Forearm shell of a child's wrist-driven prosthetic hand. Datum: wrist axis; x forward, z up.

- Forearm: 45 wide, 42 high. Cover at most 105 mm behind the axis. Foam 3 mm thick lines the crown.
- Turns 30° between the palm's ears, whose inner faces are at y ±33. Two ribs at y ±3 stop it on a front face that runs from (x −10, z 7.5) to (−17, 29).
- Wrist pins: 6.5 mm shank; head 9.1 × 5.4 × 1.4, flush inside and unable to turn.
- Cord block on top: underside z 32, two cheeks 34.8 apart that reach down to z 29, x −41 to −65, dovetail 13 (neck) / 18 (foot) × 3 deep, slid in from behind. It pushes forward with 270 N.
- A separate cap closes the top rear behind x −70. Its 6 mm wide tooth latches at x −47 to −43 and reaches down to z 27.5.
- Sling of 50 × 1.5 mm tape, centred near x −49, pulls with 31 N.
- Skin contact; 50 a year, each to measure.

The shell must fit one child, carry 270 N from the cords and stay smooth inside. I print it in PLA as a finished arch standing on its two rims, with supports under the crown and in the strap slots, and then drill both pin seats in line.

The arch is 65.2 mm wide, which leaves 0.4 mm at each ear, with 4.5 mm walls. A saddle thickens the crown to 8.5 mm, so the 3.3 mm deep dovetail groove still has 5.2 mm under it. The groove is blind at the front: the block bears there on 46 mm², or about 6 MPa, and needs no fastener.

A notch in the groove's floor takes the cap's tooth, and a 3.5 mm hole below it, under the foam, lets a rod push the tooth out. Each side has two 56 × 2.6 mm slots, so the tape goes out through one and back through the other. Flat-sided pockets keep the pin heads flush and stop them turning. Edges toward the wrist are rounded by 0.8 mm for the skin. So are the inner edges at the rear, where the forearm enters: neither foam nor tape covers them, and left sharp they would press into a child's skin. The cap carries this edge on over the top, so I ask its designer for the same 0.8 mm there.

The part in CadQuery (millimetres):

```python
"""Gauntlet."""

from math import radians, tan
import cadquery as cq

PLAY = 0.4  # on every running diameter
SNUG = 0.2  # on a push fit
SOFT = 0.8  # broken outer edges
BARREL = 7.5  # radius of all hinge ends; the rims lie so far under the axes
WRIST_PIN_D = 6.5
FLATS = 5.4  # over a wrist pin's flats, on which it is printed, and over its legs
HEAD_WIDER = 2.6
END_PLAY = 0.2
POCKET = 1.4  # depth of the head pockets
RELEASE_HOLE = 3.5  # to the dovetail cap's tooth
PALM_HALF = 38
INSIDE_HALF = 33
CUFF_HALF = INSIDE_HALF - PLAY
CUFF_TOP, CUFF_ROUND, CUFF_WALL = 28, 25, 4.5
CUFF_FRONT, CUFF_SEAM, CUFF_CAP, CUFF_REAR = -17, -70, -88, -93
CUFF_FACE = [(-10, BARREL), (CUFF_FRONT, CUFF_TOP + 1)]  # the sloping front, from the hinge arms to the crown
SEAM_SLOPE = 24
SADDLE_TOP, SADDLE_WIDE = 32, 34
DOVE_NECK, DOVE_FOOT, DOVE_DEEP = 13, 18, 3  # flanks steep enough to print
SLIDE = 0.3
LEAF_LONG = 22
LEAF_WIDE = 6
TOOTH = 1.5
TOOTH_LONG = 4
STRAP_SLOTS = [(-48, 12), (-50, 1)]
STRAP_SLOT = (56, 2.6)
BLOCK_FRONT = -41
BLOCK_LONG = 24
WRIST_SEAT = CUFF_HALF - CUFF_WALL + POCKET


def both_sides(half):
    """Corners (y, z, ...) of one side, after their mirror images."""
    return [(-y, *rest) for y, *rest in reversed(half)] + half


def arch(inset):
    """The gauntlet's section, so far inside its outer face, over its whole length."""
    top = CUFF_TOP - inset
    return (
        cq.Workplane("YZ", origin=(BARREL, 0, (top - BARREL) / 2))
        .rect(2 * (CUFF_HALF - inset), top + BARREL)
        .extrude(CUFF_REAR - BARREL)
        .edges("|X and >Z")
        .fillet(CUFF_ROUND - inset)
    )


def dovetail(grow):
    """Hangs from z = 0."""
    return both_sides([
        (DOVE_FOOT / 2 + grow, -DOVE_DEEP - grow),
        (DOVE_FOOT / 2 + grow, 0.4 - DOVE_DEEP),
        (DOVE_NECK / 2 + grow, -0.4),
        (DOVE_NECK / 2 + grow, 0),
    ])


def cuff_form():
    """Gauntlet and dovetail cap as one: an arch with two hinge arms and a saddle on top."""
    saddle = (
        cq.Workplane("XY", origin=(CUFF_REAR, 0, SADDLE_TOP))
        .slot2D(2 * (CUFF_FRONT - 1.5 - CUFF_REAR), SADDLE_WIDE)
        .extrude(-8)
        .faces(">Z")
        .edges()
        .fillet(3)
    )
    side = (
        cq.Workplane("XZ")
        .moveTo(0, -BARREL)
        .threePointArc((BARREL, 0), (0, BARREL))
        .polyline(
            [
                *CUFF_FACE,
                (CUFF_FRONT, SADDLE_TOP + 1),
                (CUFF_CAP, SADDLE_TOP + 1),
                (CUFF_CAP, 18),
                (CUFF_REAR, -BARREL),
            ],
            includeCurrent=True,
        )
        .close()
        .extrude(PALM_HALF, both=True)
    )
    side = side.edges("|Y").edges(cq.selectors.NearestToPointSelector((CUFF_FACE[0][0], 0, CUFF_FACE[0][1]))).fillet(8)
    # lets the rear edge's rounding run on past the bend
    side = side.edges("|Y").edges(cq.selectors.NearestToPointSelector((CUFF_CAP, 0, 18))).fillet(8)
    form = arch(0).union(saddle).cut(arch(CUFF_WALL)).intersect(side)

    # the rear corners, then the edges of rims, arms and front arch, and the inner edge at the rear, are broken for the skin
    form = form.cut(
        cq.Workplane("XZ", origin=(CUFF_REAR, 0, -BARREL))
        .transformed(rotate=(0, 0, 45))
        .rect(3 * SOFT, BARREL)
        .extrude(PALM_HALF, both=True)
    )
    through_wall = [e for e in form.edges("|Y").vals() if abs(e.Center().y) > CUFF_ROUND]
    front = [e for e in form.edges().vals() if e.BoundingBox().xmax > CUFF_FRONT and e not in through_wall]
    # straight parts of the inner rear edge; the rounding runs on from them over the arch
    inner_rear = [
        e
        for e in form.edges().vals()
        if e.BoundingBox().xmax < CUFF_CAP and abs(abs(e.Center().y) - CUFF_HALF + CUFF_WALL) < 0.01
    ]
    return form.newObject(front + inner_rear).fillet(SOFT)


def cap_corner():
    """In the side view, the corner of the cuff that belongs to the dovetail cap."""
    low = CUFF_TOP - (CUFF_SEAM - CUFF_REAR) * tan(radians(SEAM_SLOPE))
    return (
        cq.Workplane("XZ")
        .polyline([(CUFF_REAR, low), (CUFF_SEAM, CUFF_TOP), (CUFF_SEAM, SADDLE_TOP + 2), (CUFF_REAR, SADDLE_TOP + 2)])
        .close()
        .extrude(PALM_HALF, both=True)
    )


cuff = cuff_form().cut(cap_corner())

lip = cap_corner().intersect(arch(CUFF_WALL - 1.2))
seam = min(lip.faces().vals(), key=lambda face: face.normalAt().z)
cuff = cuff.cut(cq.Workplane(obj=cq.Solid.extrudeLinear(seam, cq.Vector(0, 0, -3))))  # blunts the seam's inner edge

cuff = cuff.cut(
    cq.Workplane("YZ", origin=(BLOCK_FRONT, 0, SADDLE_TOP))
    .polyline(dovetail(SLIDE))
    .close()
    .extrude(CUFF_SEAM - BLOCK_FRONT)
)

# notch for the cap's tooth, and a hole under the liner through which a rod lifts it out
tooth_at = cq.Workplane(
    "XY", origin=(BLOCK_FRONT - BLOCK_LONG + LEAF_LONG - TOOTH_LONG / 2, 0, SADDLE_TOP - DOVE_DEEP)
)
notch = tooth_at.rect(TOOTH_LONG + 2 * END_PLAY, LEAF_WIDE + 4 * SLIDE).extrude(-(TOOTH + SLIDE))
release = tooth_at.circle(RELEASE_HOLE / 2).extrude(-2 * CUFF_WALL)
cuff = cuff.cut(notch).cut(release)

cuff = cuff.cut(
    cq.Workplane("XZ")
    .pushPoints(STRAP_SLOTS)
    .rect(*STRAP_SLOT)
    .extrude(PALM_HALF, both=True)
    .edges("|Y")
    .fillet(0.8)
)

# wrist pins: a bore through both arms, and pockets for the oblong heads on their inner faces
bore = cq.Workplane("XZ").circle((WRIST_PIN_D + SNUG) / 2).extrude(PALM_HALF, both=True)
heads = (
    cq.Workplane("XZ")
    .circle((WRIST_PIN_D + HEAD_WIDER + PLAY) / 2)
    .extrude(WRIST_SEAT, both=True)
    .intersect(cq.Workplane("XY").box(2 * WRIST_PIN_D, 2 * PALM_HALF, FLATS + PLAY))
)
cuff = cuff.cut(bore).cut(heads)

result = cuff
```
